This is the lower shell of a drone's nose. It shields pumps and hoses, and carries a camera and two aerials. Datum: the aircraft's middle, at the top of the frame plates; x forward, y left, z up.

- Hung from two M4 studs at (298, ±183, 0), the lower ends of the cover's posts.
- Frame castings end at x 310.
- Hoses inside loop down to z −115.
- An arm bracket, 68 mm across at most, leaves forward on the axis y 0, z −37.5. An 8 mm hose runs below it at z −82.
- Camera, 85 g, hangs from two M4 screws at x 366, y ±26, with its lead between them.
- Aerials, 12 g each: M6 studs at x 322, y ±86.
- The cover's inside is at y ±218 at the back and x 396 in front.
- Hosed daily; 20,000 a year.

The hoses set the depth. I put the floor's underside at z −126.5, so its 2.5 mm wall leaves 9 mm below the lowest loop. The rim reaches y ±215 and x 395 and tucks inside the cover.

The arm needs a way out, so the front wall has an opening 92 to 100 mm wide, down to z −91.5. That clears the bracket and leaves 5 mm under the hose. The back is open between the frame castings. Both openings run out through the rim, so the mould halves can shut them off without slides. The side walls slope about 11°, which also frees the part easily.

Two ears at the rim take the studs. Their 7 mm holes hold steel sleeves, so the posts clamp on metal and not on plastic.

The load is only camera, aerials and leads. PC-ABS, injection moulded, is tough enough and needs no paint.

The part in build123d (millimetres):

```python
"""Front tray. Z counts from the ground here: the brief's z 0, the top of the frame plates, is at z 562.5."""

import math
from build123d import *

UP = (0, 0, 1)
DOWN = (0, 0, -1)
FORE = (1, 0, 0)
LEFT = (0, 1, 0)
BOTH = (1, -1)
CUT = Mode.SUBTRACT
CLEAR_M4 = 4.5
WALL = 2.5
FRAME_Z, FRAME_H = 525, 70
FRAME_TOP = FRAME_Z + FRAME_H / 2
BEAM_Y = 183
BEAM_W = 34
BEAM_IN = BEAM_Y - BEAM_W / 2
CORNER_END = 310
PLATE_T = 2.5
PLATE_TOP = FRAME_TOP + PLATE_T
CORNER_SCREWS = [(234, BEAM_Y), (266, BEAM_Y), (298, BEAM_Y)]
LIMITER_D = 7  # frame screws clamp on steel sleeves where they pass through plastic
AERIALS = [(322, side * 86) for side in BOTH]
TRAY_TOP, TRAY_LOW, TRAY_BACK = PLATE_TOP + WALL, 436, CORNER_END + 1
TRAY_RIM = {1: [(TRAY_BACK, 215), (387, 191, 24), (395, 50, 60)], -1: [(TRAY_BACK, 208), (335, 207, 16), (348, 50, 60)]}
TRAY_FLOOR = {1: [(TRAY_BACK + 3, 190), (372, 174, 24), (384, 50, 60)], -1: [(TRAY_BACK + 3, 180), (332, 179, 10), (340, 50, 60)]}
CAMERA_X, CAMERA_SCREW_Y = {1: 366, -1: 324}, 26


def slope(angle):
    return math.tan(math.radians(angle))


def facing(at, way):
    """The plane through a point that looks along a direction; its own X is X, or Y if it looks along X."""
    way = Vector(way).normalized()
    side = Vector(LEFT if abs(way.X) > 0.99 else FORE)
    return Plane(origin=at, x_dir=side - way * side.dot(way), z_dir=way)


def oblong(w, h, r=0):
    with BuildSketch(mode=Mode.PRIVATE) as sketch:
        if 2 * r >= min(w, h):
            SlotOverall(max(w, h), min(w, h), rotation=90 * (h > w))
        elif r:
            RectangleRounded(w, h, r)
        else:
            Rectangle(w, h)
    return sketch.sketch


def outline(points, r=0):
    """A closed outline with rounded corners; a third number gives a corner its own radius."""
    turning = sum(a[0] * b[1] - a[1] * b[0] for a, b in zip(points, points[1:] + points[:1]))
    with BuildSketch(mode=Mode.PRIVATE) as sketch:
        Polygon(*[p[:2] for p in points[::1 if turning > 0 else -1]], align=None)
        for p in points:
            if radius := p[2] if len(p) > 2 else r:
                fillet(sketch.vertices().sort_by_distance((*p[:2], 0))[0], radius)
    return sketch.sketch


def mirrored(half):
    """The corners of an outline that is symmetric about X, from those on its +Y side."""
    return half + [(p[0], -p[1], *p[2:]) for p in half[::-1] if p[1]]


def inset(sketch, by):
    return Sketch([Face(sketch.face().outer_wire().offset_2d(-by, Kind.INTERSECTION))]) if by else sketch


def prism(plane, sketch, depth, draft=0, mode=Mode.ADD, both=False):
    """A sketch extruded from a plane, narrowing by its draft."""
    solid = extrude(sketch, amount=depth, taper=draft, mode=Mode.PRIVATE).solid()
    if both:
        solid = solid.fuse(solid.mirror(Plane.XY))
    return add(plane.location * solid, mode=mode)


def block(at, way, w, h, depth, r=0, draft=0, mode=Mode.ADD, both=False):
    """A rounded block or pocket; with a negative draft it widens."""
    if draft < 0:
        grow = depth * slope(-draft)
        return block(Vector(at) + Vector(way) * depth, -Vector(way), w + 2 * grow, h + 2 * grow, depth, r and r + grow, -draft, mode)
    return prism(facing(at, way), oblong(w, h, r), depth, draft, mode, both)


def post(at, way, d, depth, draft=0, mode=Mode.ADD):
    """A round boss or hole, narrowing by its draft."""
    plane = facing(at, way)
    return add(Solid.make_cone(d / 2, max(d / 2 - depth * slope(draft), 0), depth, plane) if draft else Solid.make_cylinder(d / 2, depth, plane), mode=mode)


def tray_skin(end, wall):
    """The tray under a cover, with X outward."""
    sections = [Plane.XY.offset(z) * inset(outline(mirrored(rows[end]), 4), wall) for z, rows in ((TRAY_LOW, TRAY_FLOOR), (TRAY_TOP, TRAY_RIM))]
    with BuildPart(mode=Mode.PRIVATE) as skin:
        loft(sections, ruled=True)
        split(bisect_by=Plane.XY.offset(TRAY_LOW + wall))
    return skin.part


TRAY_MOUTH = 300


def tray_mouth():
    return outline([(-TRAY_MOUTH / 2, 0), (TRAY_MOUTH / 2, 0), (BEAM_IN, 130), (-BEAM_IN, 130)])


end = 1

with BuildPart() as pan:
    add(tray_skin(end, 0))
    block((TRAY_BACK - 14, 0, TRAY_LOW + WALL), DOWN, 44, TRAY_MOUTH - 10, WALL, 3, 3)
    for side in BOTH:
        block((CORNER_SCREWS[2][0] + 4, side * BEAM_Y, TRAY_TOP), DOWN, 22, 22, WALL, 1, 3)
        post((CORNER_SCREWS[2][0], side * BEAM_Y, PLATE_TOP), UP, LIMITER_D, WALL, mode=CUT)
    add(tray_skin(end, WALL), mode=CUT)
    prism(facing((TRAY_BACK - 2, 0, TRAY_LOW + WALL), FORE), tray_mouth(), 10, mode=CUT)
    prism(facing((TRAY_BACK + 15, 0, FRAME_Z), FORE), outline([(-46, -54, 14), (46, -54, 14), (50, 45), (-50, 45)]), 90, mode=CUT)
    for y, d in ((-CAMERA_SCREW_Y, CLEAR_M4), (0, 12), (CAMERA_SCREW_Y, CLEAR_M4)):
        post((CAMERA_X[end], y, TRAY_LOW), UP, d, WALL, -2, CUT)
    for at in AERIALS * (end > 0):
        post((*at, TRAY_LOW), UP, 6.4, WALL, -2, CUT)

result = pan.part
```
